This wheel presses the lower run of a rubber track to the ground, midway between the end wheels.

- Its axis is 75 mm above the track's inner face.
- It runs between two rows of guide teeth, 22 mm high and 26 mm apart at their roots.
- Two sealed 6203 bearings (17 x 40 x 12) carry it. Their outer faces are 40 mm apart, and bore circlips 40 x 1.75 hold them from inside.
- The slot above it in the track beam is 144 x 42 mm.
- Radial load: 1,700 N, the whole machine on one roller.
- On a crest of a 45 degree side slope: 1,050 N radial, together with 1,050 N sideways at the rim.
- Speed: 3 km/h. Mud, sand and water.
- Needed: 800 a year.

At 800 a year a sand casting pays for its pattern and saves turning a 150 mm disc down to a thin web. Grey iron resists sand and turns easily.

The rim is 22 mm wide, which leaves 2 mm to the guide teeth on each side, and 9 mm thick at its edges. The web tapers from 22 mm at the hub to 7 mm at the rim. The taper puts metal where the side load bends it most. The hub's outside has 3 degrees of draft and the rim's inside 28, which lets the pattern out.

Only the rim, the faces and the bore are turned. The bore is 39.98 mm for a press fit, with two circlip grooves. At least 8.5 mm of iron is left round the bearing seats.

The side load makes 1,050 x 75 / 28 = 2,810 N on each bearing. With 525 N of weight that is 3.3 kN on the worse one, about 70% of a 6203's static rating.

CAD program (CadQuery, mm):

```python
"""Roller."""

from math import radians, tan
import cadquery as cq

ROLLER_R = 75
RIM_W = 22
RIM_T = 9
WHEEL_HUB = (58, 40)
WHEEL_WEB = (22, 7)
BEARING, BEARING_SEAT = (17, 40, 12), 39.98  # 6203-2RS in an N7 seat
GROOVE_D = 42.5
GROOVE_W = 1.85


def wheel_profile(radius):
    """Corners (r, z) of one side of a wheel, from the hub's outer edge to the rim's inner edge."""
    hub_r, hub_z, rim_r = WHEEL_HUB[0] / 2, WHEEL_HUB[1] / 2, radius - RIM_T
    draft = tan(radians(3))
    return [
        (hub_r - draft * (hub_z - WHEEL_WEB[0] / 2), hub_z),
        (hub_r, WHEEL_WEB[0] / 2),
        (rim_r - 4, WHEEL_WEB[1] / 2),
        (rim_r, RIM_W / 2),
    ]


radius = ROLLER_R

half = wheel_profile(radius) + [(radius - 1.5, RIM_W / 2), (radius, RIM_W / 2 - 1.5)]
seat, clip = BEARING_SEAT / 2, WHEEL_HUB[1] / 2 - BEARING[2]
bore = [
    (seat, clip - GROOVE_W),
    (GROOVE_D / 2, clip - GROOVE_W),
    (GROOVE_D / 2, clip),
    (seat, clip),
    (seat, WHEEL_HUB[1] / 2 - 0.8),
    (seat + 0.8, WHEEL_HUB[1] / 2),
]
side = bore + half
body = (
    cq.Workplane("XZ")
    .polyline(side + [(r, -z) for r, z in side[::-1]])
    .close()
    .revolve(360, (0, 0), (0, 1))
)

# the web runs into the hub and the rim with fillets
web_ends = (WHEEL_HUB[0] / 2, radius - RIM_T - 4)
body = (
    body.edges("%CIRCLE")
    .filter(lambda e: any(abs(e.radius() - r) < 1e-3 for r in web_ends))
    .fillet(4)
)

result = body
```
